Foot of a robot arm; it carries the first joint. Datum: centre of the mounting face, z up.
- Machine frame: four M8 screws on Ø132 at 45°, 135°, 225°, 315°; 8 mm dowels, 8 high, on Ø132 at 0° and 180°.
- Joint above: spigot Ø95.98, end face at z = 91, with 24 radial M4 threads at z = 96, ±5° about every 30°. Its slot for a 3 mm dowel lies at radius 45.5, 15°. The housing, Ø116 outside and Ø110 inside, turns from z = 100 up. A rubber ring on Ø109 covers the screws and seals on Ø107 above z = 99.7.
- Supply socket: M20 x 1.5 at 90°, z = 21, sealing 70 from the axis.
- Inside: M4 earth screw and M3 wire post, from below at z = 72, radius 47, 45° and 165°.
- Cover Ø120 seating at z = 3, gasket Ø117 squeezed to 1.2, six M3 on Ø111.
- Load: 204 N m tipping or turning.
- 500 a year.

A round body with a through opening suits turning from thick 6061-T6 tube; milling adds the pockets. The outside falls in an S curve from Ø150, which holds the bolt circle, to the joint's Ø116.

Tipping pulls a bolt with at most 204 / 0.132 = 1.5 kN, which a 26 mm thick floor under the heads takes easily. The bolt pockets flare outward for the key. They end 58.2 mm from the axis, just outside the neck's 58 mm radius, so its 6 mm wall stays whole.

One dowel hole is round. The other is a 10 x 8 mm slot, which forgives errors in spacing. Inside, the bore steps from 104 to 84 mm at z = 72, and this ledge takes the earth screw and wire post.

The collar round the Ø96 socket has pockets 4.2 mm deep that sink the M4 heads under the rubber ring. They are closed toward the collar's end, where a plain Ø107 land remains for the ring to seal on.

The part in CadQuery (millimetres):

```python
"""Base."""

import math
import cadquery as cq

SHOULDER_HEIGHT = 162.5
SEAM_RING, COVER_RING = 4.5, 3.5  # widths; the radial screws lie under the two
GAP = SEAM_RING + COVER_RING
LAND_Z, LAND_STEP = 7.7, 1  # beyond the screws the collar steps in to an unbroken land for the rubber ring
SEAT_CUTTER = 11  # the T-slot cutter (DIN 851) that rounds the ends of the screws' pockets
COLLAR = 11  # length of the collar round each socket
SOCKET_FLOOR = -1
PIN_D = 3
PIN_LENGTH = 6
PIN_INSET = 2.5
LEAD_IN = 0.5
PIN_FIT = 0.02  # a dowel's reamed holes are so much tighter on one side, and wider on the other
PITCH = {3: 0.5, 4: 0.7}
COUNTERBORE = {4: (7.5, 4.2)}

# the large joint, which stands on the base
D, NOSE, GEAR_D = 116, 62.5, 110
SOCKET, COUNT, RADIAL_SCREW, RADIAL_SHIFTS, PIN_ANGLE = 96, 12, 4, (-5, 5), 15
REACH = NOSE + GAP  # to the shoulder of what it turns
COLLAR_R = (GEAR_D - 1) / 2
SEAT_R = COLLAR_R - COUNTERBORE[RADIAL_SCREW][1]
SEAT_HEIGHT = COUNTERBORE[RADIAL_SCREW][0]
SEAT_FLAT = SEAT_HEIGHT - 0.5
SEAT_FLOOR = (GAP - SEAT_HEIGHT) / 2
PIN_R = SOCKET / 2 - PIN_INSET
RADIAL_ANGLES = [k * 360 / COUNT + shift for k in range(COUNT) for shift in RADIAL_SHIFTS]

BASE_D, BASE_HEIGHT = 150, SHOULDER_HEIGHT - REACH
BASE_WAIST = ((22.5, 40), (59, 65))  # height and radius of the two bends
BASE_BORE = 104
BOLT_PCD, BOLT_HOLE, BOLT_ANGLES = 132, 8.4, (45, 135, 225, 315)  # four M8
POCKET_FLOOR, POCKET_BACK, POCKET_WIDTH, POCKET_FLARE = 26, 58.2, 17, 32
POCKET_ROUND = 7.5  # for a cutter that reaches past the neck
FOOT_PIN, FOOT_SLOT, FOOT_PIN_DEPTH = 8, 10, 9
COVER_D = 120
COVER_LAND = 3
COVER_SCREW_R = 55.5
COVER_GASKET_D = 117
COVER_GASKET_FITTED = 1.2
COVER_RECESS = COVER_LAND + COVER_GASKET_FITTED
INLET_Z, INLET_FACE, INLET_SPOT, INLET_THREAD = 21, 70, 28, 20  # the supply socket at the rear
EARTH_Z, EARTH_BORE, EARTH_R, EARTH_ANGLE = 72, 84, 47, 45  # ledge inside the neck, with the earth screw
TIE_POST_ANGLE = 165


def polar(r, angle):
    return (r * math.cos(math.radians(angle)), r * math.sin(math.radians(angle)))


def section(*corners):
    """Half section of a round piece. A corner is (r, z), (r, z, chamfer) or (r, z, "R", radius)."""
    points = [c[:2] for c in corners]
    sketch = cq.Sketch().polygon(points + points[:1])
    for c in corners:
        if len(c) > 2:
            sketch.reset().vertices(cq.NearestToPointSelector((c[0], c[1], 0)))
            if c[2] == "R":
                sketch.fillet(c[-1])
            else:
                sketch.chamfer(c[-1])
    return sketch.reset()


def stepped(points, z, *steps):
    """Cutter for like holes that start at z. A step is (d, depth), upward if the depth is positive."""
    cutter = cq.Workplane("XY", origin=(0, 0, z))
    for d, depth in steps:
        cutter = cutter.pushPoints(points).circle(d / 2).extrude(depth)
    return cutter


def tapped(points, z, d, depth):
    return stepped(points, z, (d, depth), (d - PITCH[d], depth + 2 * PITCH[d]))


def socket_corners():
    """Collar and bore of a socket, from the collar's root to its floor."""
    r, land, z = COLLAR_R, COLLAR_R - LAND_STEP, BASE_HEIGHT
    return [(r, z), (r, z + LAND_Z, LEAD_IN), (land, z + LAND_Z), (land, z + COLLAR, LEAD_IN),
            (SOCKET / 2, z + COLLAR, LEAD_IN), (SOCKET / 2, z + SOCKET_FLOOR)]


def base_section():
    (foot, foot_round), (neck, neck_round) = BASE_WAIST
    return section((COVER_D / 2 + 0.3, 0), (BASE_D / 2, 0, LEAD_IN), (BASE_D / 2, foot, "R", foot_round), (D / 2, neck, "R", neck_round),
                   (D / 2, BASE_HEIGHT, 0.3), *socket_corners(), (EARTH_BORE / 2, BASE_HEIGHT + SOCKET_FLOOR), (EARTH_BORE / 2, EARTH_Z, LEAD_IN),
                   (BASE_BORE / 2, EARTH_Z), (BASE_BORE / 2, COVER_RECESS), (COVER_GASKET_D / 2 + 0.3, COVER_RECESS),
                   (COVER_GASKET_D / 2 + 0.3, COVER_LAND), (COVER_D / 2 + 0.3, COVER_LAND))


def pocket_outline():
    """The bolt pocket at +x, open to the outside."""
    depth = BASE_D / 2 + 12 - POCKET_BACK
    mouth = POCKET_WIDTH / 2 + depth * math.tan(math.radians(POCKET_FLARE))
    return (cq.Sketch()
            .polygon([(POCKET_BACK, POCKET_WIDTH / 2), (POCKET_BACK, -POCKET_WIDTH / 2),
                      (POCKET_BACK + depth, -mouth), (POCKET_BACK + depth, mouth), (POCKET_BACK, POCKET_WIDTH / 2)])
            .vertices("<X").fillet(POCKET_ROUND).reset())


base = cq.Workplane("XZ").placeSketch(base_section()).revolve(360, (0, 0, 0), (0, 1, 0))

pocket = cq.Workplane("XY", origin=(0, 0, POCKET_FLOOR)).placeSketch(pocket_outline()).extrude(BASE_HEIGHT)
for angle in BOLT_ANGLES:
    base = base.cut(pocket.rotate((0, 0, 0), (0, 0, 1), angle))

foot_slot = cq.Workplane("XY").center(-BOLT_PCD / 2, 0).slot2D(FOOT_SLOT, FOOT_PIN).extrude(FOOT_PIN_DEPTH)
base = base.cut(foot_slot)

# Pockets that sink the radial screws' heads in the collar. They are closed toward its end, and leave the land whole.
seat = (cq.Workplane("XY", origin=(SEAT_R + SEAT_CUTTER / 2, 0, BASE_HEIGHT + SEAT_FLOOR))
        .slot2D(SEAT_FLAT + SEAT_CUTTER, SEAT_CUTTER, 90).extrude(SEAT_HEIGHT))
screw_hole = (cq.Workplane("YZ", origin=(SEAT_R, 0, BASE_HEIGHT + GAP / 2))
              .circle((RADIAL_SCREW + 0.3) / 2).extrude(-(SEAT_R - SOCKET / 2 + 0.5)))
seat = seat.union(screw_hole)
for angle in RADIAL_ANGLES:
    base = base.cut(seat.rotate((0, 0, 0), (0, 0, 1), angle))

inlet = (cq.Workplane("XZ", origin=(0, BASE_D / 2, INLET_Z))
         .circle(INLET_THREAD / 2).extrude((BASE_D - BASE_BORE) / 2 + 1.5)
         .union(cq.Workplane("XZ", origin=(0, BASE_D / 2, INLET_Z))
                .circle(INLET_SPOT / 2).extrude(BASE_D / 2 - INLET_FACE)))

pin = PIN_D - PIN_FIT
base = (base
        .cut(stepped([polar(BOLT_PCD / 2, a) for a in BOLT_ANGLES], 0, (BOLT_HOLE, POCKET_FLOOR)))
        .cut(stepped([(BOLT_PCD / 2, 0)], 0, (FOOT_PIN, FOOT_PIN_DEPTH), (FOOT_PIN - 0.2, FOOT_PIN_DEPTH + 0.7)))
        .cut(tapped([polar(COVER_SCREW_R, k * 60) for k in range(6)], COVER_RECESS, 3, 6))
        .cut(tapped([polar(EARTH_R, EARTH_ANGLE)], EARTH_Z, 4, 8.5))
        .cut(tapped([polar(EARTH_R, TIE_POST_ANGLE)], EARTH_Z, 3, 7))
        .cut(inlet)
        .cut(stepped([polar(PIN_R, PIN_ANGLE)], BASE_HEIGHT + SOCKET_FLOOR,
                     (pin, -PIN_LENGTH / 2), (pin - 0.2, -(PIN_LENGTH / 2 + 0.7)))))

result = base
```
